This wall closes the rear of a heater's two coil towers and carries its mains inlet. Sizes count from the middle, seen from the front, and from the tray's underside.

- Outer walls stand 140 mm to each side; caps reach 250 mm, with a 3 mm outer bend. Between the towers, 111 mm above 115 mm height stays open.
- A tray flange inside has M4 nuts 55 mm to each side, 14 mm up.
- It holds an M16 gland (locknut 22 mm across flats), two 15 mm fuse holders (nuts 19 mm) and a snap-in switch for a 30.2 × 22.2 mm cut-out in 0.8 to 3 mm sheet.
- The holders reach 44 mm in from the wall's outer face, but the core begins at 21.5 mm. Its window is free for 62 mm to each side, from 60 to 113 mm up.
- An earth arm is welded on 21 to 41 mm left, up to 72 mm high.
- It lies in the poles' stray field and must not draw flux.
- 500 a year.

The fuse holders are longer than the space behind the core, so they must reach into its window. That puts the inlet parts in one row, 87 mm up: gland 44 mm left, fuses 17 mm left and 8 mm right, switch 38 mm right. At this height the gland's locknut, about 25 mm over its corners, clears the earth arm by 2 mm. The 25 mm between the fuses leaves 3 mm between the corners of their nuts.

The plate is 1.5 mm stainless 304, because mild steel here would take flux from the poles and grow hot. The switch also snaps into this thickness. The plate needs no folds: the tray's flange stands ready for its two screws, and the towers' outer walls are welded to it. So it is only laser cut.

Powder coat narrows every opening. The gland's hole is therefore 16.4 mm, those of the fuses 15.4 mm and the switch's cut-out 30.4 × 22.4 mm, upright. The M4 screws get 5.2 mm holes, which take up welding errors.

CAD program (OpenSCAD, mm):

```openscad
// Tower back.

$fn = 96;

WIDTH = 280;
BASE_Z = 68;  // the castors' height
DECK_H = 115;
TOWER_H = 250;
WORK_W = 110;
TOWER_GAP = WORK_W + 1;  // still clear after welding and coating
SHEET = 1.5;  // hood and towers
BEND_R = 1.5;
COAT_ROOM = 0.2;  // what the powder coat takes from a hole
CORNER_R = BEND_R + SHEET;
COVER_HOLE = 5.2;  // for M4 screws across bends and welds
BACK_SCREW_X = 55;
BACK_SCREW_H = 14;
INLET_Z = 155;  // gland, fuses and switch in the back plate
GLAND_X = -44;
FUSE_X = [-17, 8];
SWITCH_X = 38;
GLAND_HOLE = 16.2 + COAT_ROOM;
FUSE_HOLE = 15.2 + COAT_ROOM;
SWITCH_CUT_L = 30.2;  // cut-out length
SWITCH_CUT_W = 22.2;  // cut-out width
SIDES = [-1, 1];

// The U of the two towers, seen from the front.
module tower_outline() {
    difference() {
        hull() {
            translate([-WIDTH / 2, 0])
                square([WIDTH, TOWER_H - CORNER_R]);
            for (s = SIDES)
                translate([s * (WIDTH / 2 - CORNER_R), TOWER_H - CORNER_R])
                    circle(r = CORNER_R);
        }
        translate([0, DECK_H + TOWER_H / 2])
            offset(r = BEND_R)
                square([TOWER_GAP - 2 * BEND_R, TOWER_H - 2 * BEND_R], center = true);
    }
}

rotate([90, 0, 0])
    linear_extrude(SHEET)
        difference() {
            tower_outline();
            for (s = SIDES)
                translate([s * BACK_SCREW_X, BACK_SCREW_H])
                    circle(d = COVER_HOLE);
            translate([0, INLET_Z - BASE_Z]) {
                translate([GLAND_X, 0])
                    circle(d = GLAND_HOLE);
                for (x = FUSE_X)
                    translate([x, 0])
                        circle(d = FUSE_HOLE);
                translate([SWITCH_X, 0])
                    square([SWITCH_CUT_W + COAT_ROOM, SWITCH_CUT_L + COAT_ROOM], center = true);
            }
        }
```
